This is the front wall of a robot stand's control cabinet, and it carries two doors. Take the middle of its lower edge as datum, x to the right and z up.

It fits between two end walls of 2 mm steel at x = ±520, on a floor at z = 0 and under a rim at z = 563. All four are welded to it. So are two door stops of 2 mm steel, 120 × 36 mm, which lie flat on its back at x = ±80, from z = 29 to 65, and keep the doors from swinging inward. The doors close flush in it. Each is 486 × 456 mm and weighs about 3.6 kg; their lower edges lie at z = 53, with 3 mm between them and 3 mm all round.

Hinge leaves sit on the outside beside the doors. Their M4 screws come from behind at x = ±503 and z = 116, 140, 422 and 446. Each door's lock tongue reaches 13 mm behind the wall above the opening. We build 1,000 stands a year, for indoor use.

Even door gaps matter most here, so the wall is one laser-cut sheet and not a frame welded from strips, which could pull out of square. It is 2 mm DC01, 1,040 × 563 mm, flush with the end walls.

One opening of 981 × 462 mm takes both doors with their 3 mm gaps; no post stands between them, so they give one clear opening. That leaves 51 mm above, 50 mm below and 29.5 mm at each side. The upper strip gives the 13 mm lock tongues ample cover.

Eight 4.5 mm holes take the hinge screws, with their centres 12.5 mm from the opening and 17 mm from the sheet's end. A door's weight acts about 243 mm from its hinges, which are 306 mm apart. The pull at the upper one is 3.6 × 9.81 × 243 / 306 = 28 N, small for this sheet once its edges are welded.

The model, in CadQuery:

```python
"""Cabinet front. The origin is the middle of the sheet's inner face, 281.5 mm above the brief's datum;
x is to the right, y is up (the brief's z) and z points out of the cabinet."""

import cadquery as cq

CLEARANCE = {2.5: 2.9, 3: 3.4, 4: 4.5, 5: 5.5, 6: 6.6, 8: 9, 10: 11, 12: 13.5}
CABINET_L = 1290
CABINET_R = 110
DECK_Z = 772
BEAM = 150
BEAM_Z = 50
PANEL_T = 2
DECK_T = 3
END_LEG = 15
FRAME_Z = BEAM_Z + BEAM
WALL_Z = FRAME_Z + DECK_T
WALL_H = DECK_Z - 2 * DECK_T - WALL_Z
PANEL_L = CABINET_L - 2 * (CABINET_R + END_LEG)
DOOR_W = 486
DOOR_H = 456
DOOR_GAP = 3
DOOR_TOP = 712
HINGE_DROP = 75
HINGE_W = 20

DOOR_Z = DOOR_TOP - DOOR_H / 2
HINGE_X = DOOR_W + DOOR_GAP


def hinge_screws(x, y):
    """The screws of the two hinge leaves on a panel that is seen from outside, put in from behind."""
    return [(x, y + end * (DOOR_H / 2 - HINGE_DROP) + side * 12) for end in (1, -1) for side in (1, -1)]


rise = DOOR_Z - WALL_Z - WALL_H / 2
opening = (
    cq.Workplane("XY", origin=(0, rise, 0))
    .rect(2 * DOOR_W + 3 * DOOR_GAP, DOOR_H + 2 * DOOR_GAP)
    .extrude(PANEL_T)
    .edges("|Z")
    .fillet(2)
)
front = (
    cq.Workplane("XY")
    .rect(PANEL_L, WALL_H)
    .extrude(PANEL_T)
    .cut(opening)
    .pushPoints([place for side in (1, -1) for place in hinge_screws(side * (HINGE_X + HINGE_W - 6), rise)])
    .circle(CLEARANCE[4] / 2)
    .cutBlind(PANEL_T)
)

result = front
```
